- Carries one phase from a circuit board inside a servo motor up into its power plug.
- Datum: the point where the pin's upright line and its rearward line cross at a right angle.
- Upward: a plastic socket holds the pin from 1.6 to 4.6 mm, in a hole 0.98 mm across its flats. The plug's contact, 1.0 mm in bore, reaches from 5.2 to 11.6 mm. Guard walls end at 10.0 mm, and the pin must stay below them.
- Rearward: the board lies from 7.6 to 8.4 mm and has a 1.2 mm hole, where the pin is soldered.
- The earthed core's top lies 1.6 mm below the rearward line; keep 1 mm between them.
- 0.9 A steady, 2.8 A peak; resin is moulded round the lower part later.
- 300,000 a year.

A single bent wire does the whole job, with no joint between plug and board. It is plated brass C260, 1.0 mm thick to suit the contact. At 2.8 A it carries 2.8 / 0.785 = 3.6 A/mm², and its rearward leg keeps 1.1 mm from the core.

The bend has a radius of 1.5 mm, measured on the centre line, so the upright leg is straight from 1.5 mm up. That is 0.1 mm below the socket, and the bend stays out of the hole.

The upright leg ends at 9.2 mm: 4 mm inside the contact and 0.8 mm below the guard walls. The other leg ends at 8.7 mm and stands 0.3 mm out of the board for the solder. Both ends have 0.25 mm chamfers, which lead them into socket, contact and board.

The part in FreeCAD (millimetres):

```python
"""Power pin, drawn from the datum with Y up and Z rearward. Its tail goes through the circuit board, called the ring below."""

import FreeCAD as App
import Part
from FreeCAD import Vector

CORE_Z, SHEET_T, SHEETS = 9.8, 0.5, 69  # stacked to its length within +0.4 and -0.1
COIL_END_H = 3.5
RING_T = 0.8
TAIL_OUT = 0.3  # terminals and pins stand this far out of the ring
PIN_D = 1
PIN_Z = 40.2
PIN_TAIL_Y = 20.2
PIN_TIP_Y = 29.4
PIN_BEND_R = 1.5
PIN_POINT = 0.25
CORE_L = SHEET_T * SHEETS
CORE_END = CORE_Z + CORE_L
RING_Z = CORE_END + COIL_END_H
TAIL_END = RING_Z + RING_T + TAIL_OUT
rise = PIN_TIP_Y - PIN_TAIL_Y
tail = TAIL_END - PIN_Z

# two straight legs joined by a quarter bend
upright = Part.makeCylinder(PIN_D / 2, rise - PIN_BEND_R, Vector(0, PIN_BEND_R, 0), Vector(0, 1, 0))
level = Part.makeCylinder(PIN_D / 2, tail - PIN_BEND_R, Vector(0, 0, PIN_BEND_R), Vector(0, 0, 1))
circle = Part.makeCircle(PIN_D / 2, Vector(0, PIN_BEND_R, 0), Vector(0, 1, 0))
disc = Part.Face(Part.Wire([circle]))
bend = disc.revolve(Vector(0, PIN_BEND_R, PIN_BEND_R), Vector(-1, 0, 0), 90)
p = upright.multiFuse([bend, level]).removeSplitter()

ends = [e for e in p.Edges
        if abs(e.CenterOfMass.y - rise) < 1e-4 or abs(e.CenterOfMass.z - tail) < 1e-4]
p = p.makeChamfer(PIN_POINT, ends)

result = p
Part.show(result)
```
